In a servo gearbox this wheel takes the torque from one small pinion and hands it to another on its own axis.
- It is driven by a 12-tooth pinion: module 0.8, 20 degrees, shift +0.35, 4.6 mm long, axis 20.4 away.
- It sits on a hardened steel spigot 10.044 h6 across and 4 long, bored 4.05 through, with a shoulder at one end. It must not turn on it.
- The spigot's free end runs on a shim, level with this wheel's underside. Other wheels sweep over it 4.6 above that shim.
- Torque: 8.7 N m at stall, in rare half-second peaks, both ways.
- Greased, indoors, 4,000 a year.

A 20.4 centre distance with 12 teeth on the pinion gives 39 teeth here. A shift of -0.35 balances the pinion's and keeps that distance.

The wheel is 4 mm wide, the full length of the spigot, and leaves 0.6 under the wheels that sweep above. The tooth force at stall is 8.7 / 0.0156 = 558 N, which puts about 2,060 MPa on the flanks. Only case-hardened teeth stand that, and only rarely, so the steel is 16MnCr5.

The bore is ground to 10 H6 after hardening. On the h6 spigot at least 0.024 mm of interference is left, over the 3.4 mm between the leads. That gives about 185 MPa and, at a dry friction of 0.13, holds about 13 N m against 8.7, so the press alone carries the torque. No key weakens the ring.

Both faces are plain and both bore mouths have a 0.3 lead. The wheel can be pressed on either way round and hobbed in a stack.

CAD program (CadQuery, mm):

```python
"""Third wheel."""

import math
import cadquery as cq


def polar(centre, radius, degrees):
    return centre[0] + radius * math.cos(math.radians(degrees)), centre[1] + radius * math.sin(math.radians(degrees))


LEAD_IN = 0.3
MODULE = {1: 0.5, 2: 0.6, 3: 0.8, 4: 1.0}
WHEEL_TEETH = {1: 41, 2: 40, 3: 39, 4: 41}
SHIFT = {1: 0.25, 2: 0.35, 3: 0.35, 4: 0.35}  # the pinion's; its wheel has the same, negative
PRESSURE_ANGLE, BACKLASH = 20, 0.05
WHEEL_W = {1: 2.6, 2: 3, 3: 4, 4: 6}
SPIGOT_D = {1: 6, 2: 8, 3: 10, 4: 13}


def tip_d(module, teeth, shift):
    return module * (teeth + 2 + 2 * shift)


def gear_outline(module, teeth, shift):
    """Involute teeth with rounded roots; a tooth points along +x."""
    alpha, pitch = math.radians(PRESSURE_ANGLE), module * teeth / 2
    base, tip, root = pitch * math.cos(alpha), tip_d(module, teeth, shift) / 2, pitch + module * (shift - 1.25)
    start = max(base * 1.001, root + 0.35 * module)
    involute = lambda angle: math.tan(angle) - angle
    thick = module * (math.pi / 2 + 2 * shift * math.tan(alpha)) - BACKLASH
    half = lambda r: math.degrees(thick / (2 * pitch) + involute(alpha) - involute(math.acos(base / r)))
    radii = [start + (tip - start) * t for t in (0, 0.15, 0.4, 0.7, 1)]
    step = 360 / teeth
    outline = cq.Workplane("XY").moveTo(*polar((0, 0), start, -half(start)))
    for k in range(teeth):
        rising = [polar((0, 0), r, k * step - half(r)) for r in radii]
        falling = [polar((0, 0), r, k * step + half(r)) for r in reversed(radii)]
        outline = (
            outline.spline(rising[1:], includeCurrent=True)
            .threePointArc(polar((0, 0), tip, k * step), falling[0])
            .spline(falling[1:], includeCurrent=True)
            .threePointArc(polar((0, 0), root, (k + 0.5) * step), polar((0, 0), start, (k + 1) * step - half(start)))
        )
    return outline.close()


n = 3

teeth = gear_outline(MODULE[n], WHEEL_TEETH[n], -SHIFT[n])
gear = teeth.extrude(WHEEL_W[n]).faces(">Z").workplane(origin=(0, 0, 0)).hole(SPIGOT_D[n])

# a lead-in at both mouths of the bore
result = gear.edges(cq.selectors.BoxSelector((-1, -1, -1), (1, 1, WHEEL_W[n] + 1))).chamfer(LEAD_IN)
```
